- Outboard half of a closed side float that steadies a survey boat in roll.
- Datum: the float's foremost corner lengthwise, the top of its arms in height.
- Bonds to a flat inboard panel with six corners, before a 2.5 mm trim allowance: (0, -82), (235, -202), (590, -208), (765, -110), (620, 10), (215, 10). Corner radius 27.5.
- A push-on rubber edging covers 6.5 mm of the joined rims, which may be 4 mm thick together; the panel takes 2.
- Two arms, 60 wide and 4 thick, come through the panel at the top in a bend of 9 mm outer radius and lie on it inside, centred at 255 and 550 and reaching down to -170.
- At full load the waterline lies near -72. There the float should add at least 0.02 m².
- Bumps against quays, weed, sun to 70 °C.
- 150 a year.

The float must be light, closed and cheap to replace, so the shell is vacuum formed in ASA with a mean wall of 1.5 mm.

It bulges so that the whole float is 44 mm deep. At the waterline it keeps that depth from 185 to 625 mm and tapers towards both ends: about 542 x 42 mm, or 0.023 m². The nose rises over 125 mm and the tail over 92, so water and weed slide past.

The top slopes in by 30 mm over 40.5 mm of height, the other sides by 44 to 50. That releases the part from its tool, stretches the sheet little, and turns a quay's blow into a glance. The edges have a 5 mm radius. At the arms' lower ends the shell still clears them. At their upper bends it does so by about 0.64 mm, because the top is the steepest side. Sloping in by 56 mm, it would leave less than 0.1 mm there, which a glue line under the arm or a thicker spot in the wall uses up. The rim keeps to the panel's outline.

A flat rim about 7.5 mm wide runs round the foot. It gives the adhesive its land, and with the panel makes a 3.5 mm edge for the rubber.

The model, in CadQuery:

```python
"""Starboard float shell.

X runs aft, with the float's foremost corner at 900, and Y up from the arms' top.
The panel's outer face lies at Z = 0, and the finished shell bulges toward -Z.
"""

import math
import cadquery as cq

BOND = 0.1
FLOAT_OUTLINE = ((900, -82), (1135, -202), (1490, -208), (1665, -110), (1520, 10), (1115, 10))  # X, height from the arms' top
FLOAT_FACETS, FLOAT_EDGE_R = (44, 46, 46, 50, 30, 46), 5  # how far each facet of the bulge runs in: the top one is steep, to clear the arms' bends
FLOAT_ENDS = ((960, 1085), (1622, 1530))  # nose and tail facets climb between these stations
FLOAT_DEPTH, FLOAT_WALL, PANEL_THICK, FLOAT_RIM, FLOAT_CORNER_R = 44, 1.5, 2, 10, 30
EDGING_BACK = 2.5


def sin(degrees):
    return math.sin(math.radians(degrees))


def tan(degrees):
    return math.tan(math.radians(degrees))


def slope(rise, run):
    return math.degrees(math.atan2(rise, run))


def drawn_in(corners, insets):
    """An anticlockwise polygon with each side moved in by its own inset."""
    ways = [(cq.Vector(b) - cq.Vector(a)).normalized() for a, b in zip(corners, [*corners[1:], corners[0]])]
    moved = []
    for k, corner in enumerate(corners):
        turn = ways[k - 1].cross(ways[k]).z
        moved.append(cq.Vector(corner) + (ways[k] * insets[k - 1] - ways[k - 1] * insets[k]) * (1 / turn))
    return moved


def float_plate(inset, z, thick):
    return (
        cq.Workplane("XY", origin=(0, 0, z))
        .polyline(drawn_in(FLOAT_OUTLINE, [inset] * len(FLOAT_OUTLINE)))
        .close()
        .extrude(thick)
        .edges("|Z")
        .fillet(FLOAT_CORNER_R - inset)
    )


def float_body(wall):
    """The faceted bulge of the port float: its outside, or with a wall the room in it."""
    foot, top = PANEL_THICK + FLOAT_WALL, FLOAT_DEPTH - wall
    back = PANEL_THICK + BOND
    slants = [slope(FLOAT_DEPTH - foot, run) for run in FLOAT_FACETS]
    ring = lambda z: drawn_in(FLOAT_OUTLINE, [FLOAT_RIM + (z - foot) / tan(a) + wall / sin(a) for a in slants])
    bulge = (
        cq.Workplane("XY", origin=(0, 0, -20))
        .polyline(ring(-20))
        .close()
        .workplane(offset=top + 20)
        .polyline(ring(top))
        .close()
        .loft(ruled=True)
    )
    for low, high in FLOAT_ENDS:
        facet = cq.Plane(origin=(low, 0, foot), xDir=(0, 1, 0), normal=((FLOAT_DEPTH - foot) / (low - high), 0, 1))
        bulge = bulge.cut(cq.Workplane(facet).workplane(offset=-wall).rect(2000, 2000).extrude(200))
    bulge = bulge.edges().filter(lambda e: e.Center().z > -19).fillet(FLOAT_EDGE_R - wall)
    bulge = bulge.cut(cq.Workplane("XY", origin=(1280, -100, back)).rect(2000, 1000).extrude(-50))
    if not wall:
        bulge = bulge.union(float_plate(EDGING_BACK, back, foot - back))
    return bulge


def make_port_float_shell():
    return float_body(0).cut(float_body(FLOAT_WALL))


result = make_port_float_shell().mirror("XY")
```
